A safety scanner hangs head down through a hole in a steel shelf, and two posts carry it by its ears. Datum: the shelf's top face and the scanner's vertical axis. The ears are 4 mm thick, with their undersides 39 mm above the shelf. Their 6.6 mm holes are 54 mm to one side of the axis and 25 mm either way along the truck. The scanner's flat side is 45 mm from its axis, so 9 mm from the hole line. The case's corners have a radius of 30, and it ends 1 mm above the shelf; only the scanner's head goes through. The shelf hole has a radius of 45.

The scanner weighs 0.67 kg. Its view must stay level, since it looks through a 30 mm slot and, 152 mm above the floor, must meet a body 200 mm thick that lies there. It is screwed down from above. There are two scanners on each truck, which makes 800 posts a year.

The post has two exact jobs: to hold the ear 39 mm above the shelf, and to hold it level. Both posts of a scanner must be equally long or its view tilts, so the length is set by a saw stop. That keeps it level only along the truck, since both posts stand on the same side of the scanner. Across the truck their tops must do it: each degree of lean lifts or drops the view by 17 mm per metre, and 48 mm too high it misses the body on the floor. So the tops are sawn square, and after welding a flat bar screwed onto both must lie parallel to the shelf within 1 mm in 100. Posts that the weld has pulled over are bent back before the scanner goes on.

It is 14 mm round S235 bar, welded upright on the shelf. Its 7 mm radius leaves 3.3 mm to the scanner's rounded corner, and 4 mm of steel around an M6 thread. The edge of the shelf hole stays 7.5 mm away, but the scanner's case, 1 mm above the shelf, leaves less room for the weld. Its leg may be 3 mm at most: at the case's height it then stands out 2 mm, and 1.3 mm stays free.

The thread is 18 mm deep from the top. An M6 x 16 screw through the 4 mm ear reaches 12 mm into it. The lower 21 mm stays solid at the weld.

The part in FreeCAD (millimetres):

```python
"""Scanner post. Z = 0 is the shelf's top face; the origin is on the post's own axis, not the scanner's."""

import FreeCAD as App
import Part
from FreeCAD import Vector

Z = Vector(0, 0, 1)
POST_D = 14
POST_TAP = 18
SHELF_Z = 165  # the shelf's underside; this and SCAN_Z are heights above the floor
SHELF_T = 5
SHELF_TOP = SHELF_Z + SHELF_T
SCANNER_BASE = 42
SCANNER_HOOD = 38
SCAN_Z = 152
SCANNER_TOP = SCAN_Z + SCANNER_HOOD / 2 + SCANNER_BASE
TAB_T = 4

SCANNER_POST_L = SCANNER_TOP - TAB_T - SHELF_TOP
length = SCANNER_POST_L

post = Part.makeCylinder(POST_D / 2, length)
post = post.cut(Part.makeCylinder(6 / 2, POST_TAP, Vector(0, 0, length), -Z))

result = post
Part.show(result)
```
